- Ties the rear posts of a desk case together at the bottom and holds the feet of two inner walls, the back and two dust panels.
- Datum: middle of the length, rear plane, case underside.
- Posts 1,090 mm apart, with 8 mm dowel holes 12 mm forward, at heights 11 and 27 mm.
- Walls 18 mm thick, centred 256 mm to each side, butt against it 25 mm forward; dowels at the same heights. With the drawers and the desk top loaded, each puts about 130 N here.
- The back is 9 mm thick and flush with the rear plane. Its lower edge is at 34.5 mm; screws at height 43 mm, 170 and 510 mm to each side, enter 11 mm.
- Dust panels are 6 mm thick and 279 mm wide, centred 405 mm to each side. Their undersides are at 17 mm and their rear edges 19.5 mm forward.
- Dowels are 8 x 30 mm, 12 mm of each in a face. Painted; 3,000 a year.

One long, slim piece has to take dowels in its ends and face, so I use beech with the grain along it, sawn from planed stock to 1,090 x 25 x 52 mm.

A rebate 9 mm deep and 18 mm high lets the back in flush, with its screws at mid-height. Below it, 34 mm of full-thickness wood holds both dowel rows; the upper holes end 3 mm under the rebate.

The dust panels enter grooves 6.5 mm wide and 6 mm deep, which leaves 0.5 mm of play. Each groove stops in a round end hidden behind a wall, short of the wall's dowels. It passes 3 mm in front of the end dowels.

The walls bend the rail by 130 N x 289 mm = 37.6 Nm. Counting only the 19 x 34 mm left behind a groove, that is 37,600 / 3,661 = 10.3 MPa, which is low for beech.

The model, in CadQuery:

```python
"""Lower rear rail."""

import cadquery as cq

BOARD = 18
BACK_T = 9
THIN = 6
GROOVE = 6
PLAY = 0.5
DOWEL_IN_FACE, DOWEL_IN_END = (8, 13), (8, 19)  # diameter and depth for 8 x 30 dowels
SHORT_PILOT = (2.5, 12.5)
POST = 50
POST_X = 570
REAR_Y = -POST / 2
SPAN = POST_X - POST / 2
POST_DOWEL = 13  # off the post's middle, so that the dowels clear the hole there that takes a leg
BAY = 280
STACK_X, WALL_X = SPAN - BAY / 2, SPAN - BAY - BOARD / 2
REAR_T, REAR_H = 25, 52
REBATE, REAR_DOWEL_Y, REAR_DOWELS = 18, REAR_Y + POST_DOWEL, (11, 27)
REBATE_Z = REAR_H - REBATE
BACK_SCREW_Z, BACK_SCREWS = REBATE_Z + REBATE / 2, (-510, -170, 170, 510)
DUST_Z = 17

LEFT = cq.Workplane("ZY", origin=(-SPAN, 0, 0))
RIGHT = cq.Workplane("YZ", origin=(SPAN, 0, 0))
FRONT = cq.Workplane("XZ", origin=(0, -REAR_T, 0))
BACK = cq.Workplane("ZX", origin=(0, -BACK_T, 0))


def rebated_rail():
    """A rail at the back, its rebate upward."""
    profile = [
        (-REAR_T, 0),
        (0, 0),
        (0, REBATE_Z),
        (-BACK_T, REBATE_Z),
        (-BACK_T, REAR_H),
        (-REAR_T, REAR_H),
    ]
    return (
        cq.Workplane("YZ")
        .polyline(profile)
        .close()
        .extrude(SPAN, both=True)
        .copyWorkplane(LEFT)
        .pushPoints([(z, REAR_DOWEL_Y) for z in REAR_DOWELS])
        .hole(*DOWEL_IN_END)
        .copyWorkplane(RIGHT)
        .pushPoints([(REAR_DOWEL_Y, z) for z in REAR_DOWELS])
        .hole(*DOWEL_IN_END)
        .copyWorkplane(BACK)
        .pushPoints([(BACK_SCREW_Z, x) for x in BACK_SCREWS])
        .hole(*SHORT_PILOT)
    )


rail = (
    rebated_rail()
    .copyWorkplane(FRONT)
    .pushPoints([(x, z) for x in (-WALL_X, WALL_X) for z in REAR_DOWELS])
    .hole(*DOWEL_IN_FACE)
)

# stopped grooves for the dust panels
rail = (
    rail.copyWorkplane(FRONT)
    .pushPoints([(x, DUST_Z + (THIN + PLAY) / 2) for x in (-STACK_X, STACK_X)])
    .slot2D(BAY + THIN + PLAY, THIN + PLAY)
    .cutBlind(-GROOVE)
)

result = rail
```
